A fibre cleaver pinches bare glass between rubber pads, two below and two above. Each pad needs a rigid carrier, and one design should serve all four places.

Datum: middle of the carrier's back.
- Lower carriers drop into seats 20.6 x 4.1 mm with full-round ends, 1.35 mm deep. Upper ones lie against a flat face.
- Each place has two M1.6 threads, 16.5 mm apart on the long axis. The pan heads are 3.2 mm across and 1.3 mm high.
- The pad is rubber, 8.4 mm long, up to 4 mm wide and 1 mm thick when finished. It is bonded on, then skimmed.
- The pad's face lies 3.85 mm above the back and must be the highest point.
- Clamp load: up to 6 N.
- Glue must hold against the glass's sideways drag.
- Needed: 16,000 a year.

The pad's height decides how deep the glass is scratched, so the carrier must be stiff and flat-backed. I mill it from aluminium 6061 and tumble it.

The outline is a 20.5 x 4 mm slot shape, which drops into the seat with 0.05 mm all round. The ears are 1.5 mm thick with 1.8 mm holes. Screw heads on them end at 2.8 mm, well under the pad's face at 3.85 mm.

Between the ears stands a block 12 mm long and 3.7 mm high. Its pad seat is 8.5 mm long with a floor at 2.85 mm, so a 1 mm pad stands 0.15 mm proud and the seat's ends hold it lengthwise. The seat runs out at both sides, so a cutter passes straight through.

Eleven V-grooves, 0.2 mm deep at 0.6 mm pitch, cross the floor. They take the glue, and the rubber rests on the lands between them.

The model, in CadQuery:

```python
"""Clamp bar."""

import cadquery as cq

SEAT_PLAY = 0.1
BAR_PITCH, BAR_W, BAR_H, BAR_EAR, BAR_BLOCK = 16.5, 4, 3.7, 1.5, 12
PAD_L, PAD_T, PAD_PROUD = 8.4, 1, 0.15
SERRATIONS, SERRATION_PITCH, SERRATION_DEPTH = 11, 0.6, 0.2  # they take the glue, so that the pad lies on their crests
BAR_SEAT = BAR_H + PAD_PROUD  # from the fibre to a bar's back
UP = (True, True, False)


bar = (
    cq.Workplane("XY")
    .slot2D(BAR_PITCH + BAR_W, BAR_W)
    .rarray(BAR_PITCH, 1, 2, 1)
    .circle(0.9)
    .extrude(BAR_EAR)
    .union(cq.Workplane("XY").box(BAR_BLOCK, BAR_W, BAR_H, centered=UP))
)

seat = (
    cq.Workplane("XY")
    .workplane(offset=BAR_SEAT - PAD_T)
    .box(PAD_L + SEAT_PLAY, BAR_W, PAD_T, centered=UP)
)

serrations = (
    cq.Workplane("XZ", origin=(0, 0, BAR_SEAT - PAD_T))
    .rarray(SERRATION_PITCH, 1, SERRATIONS, 1)
    .polygon(4, 2 * SERRATION_DEPTH)
    .extrude(BAR_W, both=True)
)

result = bar.cut(seat).cut(serrations)
```
